Needed: the toothed wheel for a bought rubber track, two side by side in each, 80 a year.

The track has a 64 mm pitch, and its pitch line lies 2.6 mm outside the wheel's rim. Make the rim as near 280 mm in diameter as whole teeth allow. The rim runs on steel clips 26 mm wide, centred 113 mm from the track's middle plane. Rubber lugs are centred at 89.5 mm. They are 14 mm high, 20 mm long at the root and 9 mm at the tip, where they are 13 mm wide.

The wheel bolts to a flange 182 mm across, facing outward at 103 mm, with a 150 mm bore and seven M6 threads on a 168 mm circle. A fixed 120 mm housing passes through; outboard, a drive disc's 135.6 mm spigot centres in the wheel. One wheel takes up to 950 N of belt pull, in sand and sea water.

Fourteen teeth of 64 mm give a pitch radius of 142.6 mm, so the rim comes out at exactly 280 mm.

The wheel does two jobs side by side. A 20 mm disc runs on the clips, and a toothed ring beside it, another 20 mm wide, drives the lugs. The gaps widen from about 12 mm at the lug's tip to 23 mm at the rim, which leaves some 3 mm of play. Their floor lies 3 mm below its tip.

I mill it from 40 mm UHMW polyethylene sheet, all from one side. It slides well on wet steel, wears more slowly in sand than ordinary HDPE and does not corrode. If one tooth took the whole pull, it would see 950 / (13 × 14) = 5 MPa.

A 149.4 mm spigot, 4 mm long, centres it in the flange. Seven 10 mm holes take steel sleeves, so the screws do not clamp on plastic. The 136 mm bore takes the disc's spigot and lets sand and water pass the housing.

The part in CadQuery (millimetres):

```python
"""Sprocket. z = 0 is the disc's outer face, 123 mm from the track's middle plane; z points toward that plane."""

import cadquery as cq

WHEEL_SLEEVE = 10
TEETH = 14
RIM_R = 140
WHEEL_T = 20
DRUM_BORE = 150
DRUM_PCD = 168
DRUM_SCREWS = 7
SPROCKET_T, SPROCKET_PILOT, SPROCKET_BORE, TOOTH_ROOT = 40, 4, 136, 123  # side teeth drive the belt's inner lugs


def make_sprocket():
    sprocket = (
        cq.Workplane("XY")
        .circle(RIM_R)
        .extrude(WHEEL_T)
        .union(
            cq.Workplane("XY", origin=(0, 0, WHEEL_T))
            .circle(RIM_R)
            .circle(TOOTH_ROOT - 13)
            .extrude(SPROCKET_T - WHEEL_T)
        )
    )
    gap = (
        cq.Workplane("XY", origin=(0, 0, WHEEL_T))
        .polyline([(TOOTH_ROOT, -5), (RIM_R + 4, -13), (RIM_R + 4, 13), (TOOTH_ROOT, 5)])
        .close()
        .extrude(SPROCKET_T - WHEEL_T)
        .edges("|Z")
        .edges("<X")
        .fillet(5)
    )
    for k in range(TEETH):
        sprocket = sprocket.cut(gap.rotate((0, 0, 0), (0, 0, 1), 360 * k / TEETH))

    spigot = cq.Workplane("XY").circle(DRUM_BORE / 2 - 0.3).extrude(WHEEL_T + SPROCKET_PILOT)
    bore = cq.Workplane("XY").circle(SPROCKET_BORE / 2).extrude(SPROCKET_T)
    screws = (
        cq.Workplane("XY")
        .polarArray(DRUM_PCD / 2, 0, 360, DRUM_SCREWS)
        .circle(WHEEL_SLEEVE / 2)
        .extrude(WHEEL_T)
    )
    return (
        sprocket
        .union(spigot)  # spigot in the flange's bore
        .cut(bore)  # sand and water pass between it and the housing
        .cut(screws)
    )


result = make_sprocket()
```
